A 0.5 kg lithium pack is strapped beneath this plate under a quadcopter. From the plate's centre, two plastic brackets sit on its top face at 35 mm to either end, each 10 mm long and 31 mm wide at the base. Each has two M2.5 threads, 12 mm to either side of the middle line, with screws entering from below, whose domed heads are 1.4 mm high. The hook-and-loop strap is 38 mm wide and 2 mm thick, and goes round the pack at mid-length. In a hard landing the pack pulls down with 78 N. The plate should be light, must not cut the strap or the pack's wrapping, and is used outdoors. The order is for 20,000 a year.

A flat plate with six openings needs no mould. I rout it from bare 1.6 mm FR4, which is stiff, light and indifferent to damp.

It is 96 mm long and 38 mm wide at the ends, which covers the bracket bases and leaves 13 mm beyond the screws. The middle narrows to 33 mm. Two slots, 42 by 2.6 mm, run lengthwise 11.5 mm either side of the centre and take the strap flat. Outer corners have a 5 mm radius to spare the pack.

Left square, routed FR4 would saw at the strap in its slots and at the pack's wrapping, so the slots and the outline have a 0.4 mm chamfer on both faces.

The four screw heads stand 1.4 mm below the plate, where they would press into the pack. I therefore have a 3 mm pad of solid neoprene, 18 by 34 mm, stuck under each end, centred on the screws, with a 7 mm hole round each head. The strap could squeeze foam down to the heads; solid rubber hardly gives, and keeps the pack about 1.6 mm clear of them. The screws go in through the holes, and the two pads add about 4.5 g.

The strap hangs on the strip between the slots, which is 23 − 2.6 = 20.4 mm wide. If that strip alone takes the whole 78 N at mid-span between screws 70 mm apart, the moment is 1,365 N·mm and the stress, with the chamfers off the strip's edges, about 160 MPa. FR4 bears more than twice that in bending, and the wide strap spreads the pull further. The four holes are 2.9 mm, so the screws find the brackets' threads without forcing.

CAD program (FreeCAD, mm):

```python
"""Battery plate."""

import FreeCAD as App
import Part
from FreeCAD import Vector

PLATE_T = 1.6
SCREW_HOLE = 2.9
BRACKET_PITCH = 70
BRACKET_SCREW_PITCH = 24
TRAY_L, TRAY_W, TRAY_WAIST, TRAY_END_L, TRAY_TAPER_L, TRAY_R = 96, 38, 33, 22, 5, 5
TRAY_SLOT, TRAY_SLOT_W = (42, 2.6), 11.5
TRAY_CHAMFER = 0.4  # on both faces, to spare the strap and the pack's wrapping


def both_sides(half):
    """The corners of a shape that is symmetric about x, counter-clockwise, from those of one side in rising x."""
    return [(x, -y) for x, y in half] + [(x, y) for x, y in reversed(half)]


TRAY_SCREWS = [(u * BRACKET_PITCH / 2, w * BRACKET_SCREW_PITCH / 2) for u in (-1, 1) for w in (-1, 1)]


def slot(length, width, y):
    """A slot along x through the plate, centred on x = 0; the length is overall."""
    r = width / 2
    u = length / 2 - r
    wire = Part.Wire([
        Part.LineSegment(Vector(-u, y - r, 0), Vector(u, y - r, 0)).toShape(),
        Part.Arc(Vector(u, y - r, 0), Vector(u + r, y, 0), Vector(u, y + r, 0)).toShape(),
        Part.LineSegment(Vector(u, y + r, 0), Vector(-u, y + r, 0)).toShape(),
        Part.Arc(Vector(-u, y + r, 0), Vector(-u - r, y, 0), Vector(-u, y - r, 0)).toShape(),
    ])
    return Part.Face(wire).extrude(Vector(0, 0, PLATE_T))


def battery_plate_outline():
    """The routed outline and the strap slots."""
    end = [(TRAY_L / 2 - TRAY_END_L - TRAY_TAPER_L, TRAY_WAIST / 2), (TRAY_L / 2 - TRAY_END_L, TRAY_W / 2), (TRAY_L / 2, TRAY_W / 2)]
    corners = [Vector(x, y, 0) for x, y in both_sides([(-u, w) for u, w in reversed(end)] + end)]
    plate = Part.Face(Part.makePolygon(corners + corners[:1])).extrude(Vector(0, 0, PLATE_T))
    plate = plate.makeFillet(TRAY_R, [e for e in plate.Edges if e.BoundBox.ZLength > PLATE_T / 2])
    return plate.cut([slot(*TRAY_SLOT, y) for y in (-TRAY_SLOT_W, TRAY_SLOT_W)])


plate = battery_plate_outline()
# Outline and slots only: the screw holes come after, and stay square under the heads
plate = plate.makeChamfer(TRAY_CHAMFER, [e for e in plate.Edges if e.BoundBox.ZLength < PLATE_T / 2])
plate = plate.cut([Part.makeCylinder(SCREW_HOLE / 2, PLATE_T + 2, Vector(x, y, -1)) for x, y in TRAY_SCREWS])

result = plate
Part.show(result)
```
